Please design the seal between a survey boat's foredeck and its service hatch, a 1.5 mm aluminium plate.

With x from the transom, the hatch runs from x 357 (122 mm wide) to x 535 (106 mm wide), and the deck opening from x 368 (96 mm wide) to x 524 (82 mm wide). All corners have 8 mm radii. Eight M3 screws pass at x 370, y ±54; x 446, y ±51; x 520, y ±47.5; and x 362 and 530 on the centre line. Each has a round stop, 6 mm across, that holds hatch and deck 2 mm apart. The screws should not have to pull more than about 50 N each, or the thin plate bows. Rain, spray and sun; the hatch is lifted for service and the seal must stay put. Yearly need: 20.

With the gap fixed at 2 mm, the free thickness sets the squeeze. I take 3 mm closed-cell EPDM foam, which is compressed by a third. It must be the soft grade, 35 kPa at most when squeezed by a quarter: the next grade, up to 63 kPa, could load each screw with some 66 N. Solid rubber of that thickness would hold the thin hatch off its stops.

The ring uses the full width between hatch edge and opening, 11 mm at the ends and about 12.5 along the sides. That is some 6,150 mm². At roughly 48 kPa it pushes with 295 N, or 37 N a screw, inside the limit.

It is laser-cut in one piece, so no joint can leak. The eight holes are 6.4 mm, which leaves 0.2 mm round each stop and keeps foam from being trapped under it. At least 2.8 mm of foam remains between any hole and the opening, so the seal is unbroken on the dry side of every screw. A self-adhesive face holds it to the deck when the hatch is lifted.

The model, in FreeCAD:

```python
"""Hatch gasket."""

import FreeCAD as App
import Part
from FreeCAD import Vector

SIDES = (-1, 1)  # starboard, port
FIT = 0.2  # play all round each stop
FOAM = 3
SPACER_D = 6
HATCH_PLAN = [(357, 61), (535, 53)]
FORE_OPENING = [(368, 48), (524, 41)]
HATCH_SIDE_SCREWS, HATCH_END_SCREWS = [(370, 54), (446, 51), (520, 47.5)], [(362, 0), (530, 0)]  # the last keep the gasket squeezed across the ends
HATCH_R = 8


def both_sides(points):
    return [(x, s * y) for x, y in points for s in SIDES]


def plate(half, thickness, radius=HATCH_R):
    """A flat piece on z = 0 that is the same on both sides of the centre line."""
    points = [Vector(x, -y, 0) for x, y in half] + [Vector(x, y, 0) for x, y in half[::-1]]
    face = Part.Face(Part.makePolygon(points + points[:1]))
    flat = face.extrude(Vector(0, 0, thickness))
    corners = [e for e in flat.Edges if e.BoundBox.ZLength > thickness / 2]
    return flat.makeFillet(radius, corners)


HATCH_SCREWS = both_sides(HATCH_SIDE_SCREWS) + HATCH_END_SCREWS
outline = HATCH_PLAN
opening = FORE_OPENING
screws = HATCH_SCREWS
thickness = FOAM
hole = SPACER_D + 2 * FIT

ring = plate(outline, thickness).cut(plate(opening, thickness))
holes = [Part.makeCylinder(hole / 2, thickness, Vector(x, y, 0)) for x, y in screws]

result = ring.cut(holes)
Part.show(result)
```
